On the underside of a small drone's circuit board sits a pressure sensor, up to 3.2 mm across its corners, that measures height. Gusts from the propellers would disturb it, so it needs a shield that still lets the slow changes of air pressure through. A flat plastic roof lies 1.65 mm below the board's underside, and a circle of 12 mm round the sensor is free on both faces. The shield is fitted to the board before the board goes in, and must close the gap even when it varies by a few tenths of a millimetre; 200,000 a year.

A rigid wall would either leave a slit or push on the board. Open-cell foam fills a varying gap, and air seeps through it slowly, which damps gusts but passes the pressure that shows height.

The piece is a collar 9.6 mm across with a 3.6 mm hole, which clears the sensor's corners by 0.2 mm. That leaves 3 mm of foam between the sensor and the draught on every side. It is 2.5 mm thick and is squeezed to 1.65 mm, by about a third, so it still touches both faces if the gap opens by a few tenths.

It is cut from adhesive-backed sheet, outline and hole in one stroke of a steel-rule die. The adhesive holds it on the board during assembly.

The model, in CadQuery:

```python
"""Sensor foam. Open-cell collar round the pressure sensor, squeezed between the board and the plastic roof below it. Drawn unsqueezed, the board's side at the top"""

import cadquery as cq

FOAM_D = 9.6
FOAM_HOLE = 3.6
FOAM_T = 2.5

result = (
    cq.Workplane("XY")
    .circle(FOAM_D / 2)
    .circle(FOAM_HOLE / 2)
    .extrude(FOAM_T)
)
```
